We need the housing that holds a vertical pinion shaft over a cam box and carries the gearmotor that turns it, in a machine with flying coolant, 300 a year. The frame's top face is the datum: the frame has a 52 mm bore through its top plate and again through the box roof, which ends 159 mm down, and four M8 threads 59 mm either side of the bore's axis, 66 mm in front and 30 mm behind. The shaft's two bearings, 17 × 35 × 10 mm, lie 85 to 95 mm and 141 to 151 mm down with a spacer between their outer rings, and the pinion, 25.3 mm across, pushes sideways with 208 N at 171 mm down; above them a 28 mm coupling reaches from 39 mm below the datum to 9 mm above, with a set screw facing front 28 mm down. The 4 kg motor has a 90 mm square frame centred 18 mm in front of the axis, four M6 screws on a 104 mm circle, a 36 mm pilot round its shaft, and a shaft 32 mm long that must end 14 mm down.

The pinion must run true to the cam box below and the motor above, so one iron casting holds both bearings and the motor's pilot. It is sand cast with a through core, stress relieved, turned and drilled.

- **In the frame:** two bands of 51.97 mm fit the two bores. Between them the outside drops to 50 mm, so it slides in freely.
- **Bearings:** one 35 mm bore, cut from below, takes both, so they share an axis. It ends at a shoulder with a 27 mm hole; a circlip groove below holds the stack. The bearing centres are 56 mm apart and the tooth force acts 25 mm below the lower one, which carries 208 × 81 / 56 = 301 N. The wall there is 8.5 mm.
- **Coupling:** a 36 mm chamber leaves 4 mm round it and also centres the motor. A 10 mm side hole reaches the set screw. Left open, it would let coolant collect up to 52 mm deep on the upper bearing's seal, so a push-in plug of nitrile rubber, which stands up to coolant, closes it. Its stem grips in the 8 mm wall and reaches in no more than 10 mm, which leaves 2 mm to the coupling. It is fitted once the set screw is tight and the casing is in the frame, and pulled before the casing is lifted out, as its head would not pass the 52 mm bore.
- **Flange:** 18 mm thick, which sets the motor shaft's depth. At 144 × 120 mm it puts the M8 screws beside the motor's frame.

CAD program (build123d, mm):

```python
"""Drive casing. z runs up the shaft's axis and y to the front; the datum, the frame's top face, is at z = 200."""

from math import cos, radians, sin
from build123d import *

MOTOR_OFFSET = 18
DRAFT, STOCK = 1.2, 3  # of the castings
TOP = 200
ROOF_IN = 41
ROOF = 55
SMALL = (17, 22.8, 35, 10)
LOWER_BEARING = 49
SPACER_L = 46
GRUB_Z = 172
UPPER_BEARING = LOWER_BEARING + SMALL[3] + SPACER_L
CASING_D, BAND_END, CORE_D, CHAMBER_D, CHAMBER_Z, CIRCLIP_D, CIRCLIP_W = 52, 129, 27, 36, 150, 37, 1.6  # the chamber, H7, centres the gearmotor
KEY_HOLE = Pos(0, CASING_D / 2, GRUB_Z) * Rot(-90, 0, 0)  # gives access to the coupling's set screw; a rubber plug closes it
FLANGE, FLANGE_TOP = (144, 120), 218
MOTOR_CIRCLE = 104


def ring_of(radius, count, start=0, centre=(0, 0)):
    return [(centre[0] + radius * cos(a := radians(start + 360 * k / count)), centre[1] + radius * sin(a)) for k in range(count)]


FLANGE_HOLES = [(x, MOTOR_OFFSET + y) for x in (-59, 59) for y in (-48, 48)]
MOTOR_HOLES = ring_of(MOTOR_CIRCLE / 2, 4, 45, (0, MOTOR_OFFSET))
BELOW = (Align.CENTER, Align.CENTER, Align.MAX)
CASING_OUT = [(CASING_D / 2 - 0.015, ROOF_IN, 1), (CASING_D / 2 - 0.015, ROOF + 4), (CASING_D / 2 - 1, ROOF + 7), (CASING_D / 2 - 1, BAND_END - 1),
              (CASING_D / 2 - 0.015, BAND_END), (CASING_D / 2 - 0.015, TOP)]
CASING_IN = [(CHAMBER_D / 2, FLANGE_TOP, 0.5), (CHAMBER_D / 2, CHAMBER_Z), (0, CHAMBER_Z), (0, UPPER_BEARING + SMALL[3]),
             (SMALL[2] / 2, UPPER_BEARING + SMALL[3]), (SMALL[2] / 2, LOWER_BEARING), (CIRCLIP_D / 2, LOWER_BEARING),
             (CIRCLIP_D / 2, LOWER_BEARING - CIRCLIP_W), (SMALL[2] / 2, LOWER_BEARING - CIRCLIP_W), (SMALL[2] / 2, ROOF_IN, 0.5)]


def chamfered(outline):
    """The corners of a turned outline, with its chamfers cut."""
    corners = []
    for before, (r, z, *size), after in zip([outline[-1], *outline], outline, [*outline[1:], outline[0]]):
        corners += [tuple(Vector(r, z) + (Vector(*n[:2]) - Vector(r, z)).normalized() * size[0])[:2] for n in (before, after)] if size else [(r, z)]
    return corners


def turned(outline):
    with BuildPart() as body:
        with BuildSketch(Plane.XZ):
            Polygon(*chamfered(outline))
        revolve(axis=Axis.Z)
    return body.part


def patch(x0, x1, y0, y1, z=0, r=0):
    """A level rectangle by its edges, with corners of radius r."""
    with BuildSketch(Plane.XY.offset(z)) as sketch:
        with Locations(((x0 + x1) / 2, (y0 + y1) / 2)):
            RectangleRounded(x1 - x0, y1 - y0, r) if r else Rectangle(x1 - x0, y1 - y0)
    return sketch.sketch.face()


def drafted(face, way, angle=DRAFT):
    """The face drawn along the vector way, narrowing by the draft (widening, if it is negative)."""
    prism = Solid.extrude(face, way)
    sides = [f for f in prism.faces() if abs(f.normal_at().dot(Vector(way).normalized())) < 0.5]
    return prism.draft(sides, Plane(face.center(), z_dir=way), angle)


def drill(place, spots, d, depth):
    """Holes in the piece being built, down the z of place."""
    with Locations(*[place * Pos(*spot) for spot in spots]):
        Cylinder(d / 2, depth, align=BELOW, mode=Mode.SUBTRACT)


def casing_casting():
    plate = patch(-FLANGE[0] / 2, FLANGE[0] / 2, MOTOR_OFFSET - FLANGE[1] / 2, MOTOR_OFFSET + FLANGE[1] / 2, FLANGE_TOP + STOCK, 8)
    with BuildPart() as casting:
        add(drafted(plate, (0, 0, TOP - FLANGE_TOP - 2 * STOCK)))
        add(turned([(0, ROOF_IN - STOCK), (28.5, ROOF_IN - STOCK), (32, TOP - 8), (37, TOP - STOCK), (0, TOP - STOCK)]))
        Cylinder(CORE_D / 2, 500, mode=Mode.SUBTRACT)
    return casting.part


with BuildPart() as casing:
    add(casing_casting())
    add(turned(CASING_OUT + [(120, TOP), (120, FLANGE_TOP)] + CASING_IN), mode=Mode.INTERSECT)
    drill(Pos(0, 0, FLANGE_TOP), FLANGE_HOLES, 9, 20)
    drill(Pos(0, 0, FLANGE_TOP), MOTOR_HOLES, 6, 20)
    drill(KEY_HOLE, [(0, 0)], 10, 10)

result = casing.part
```
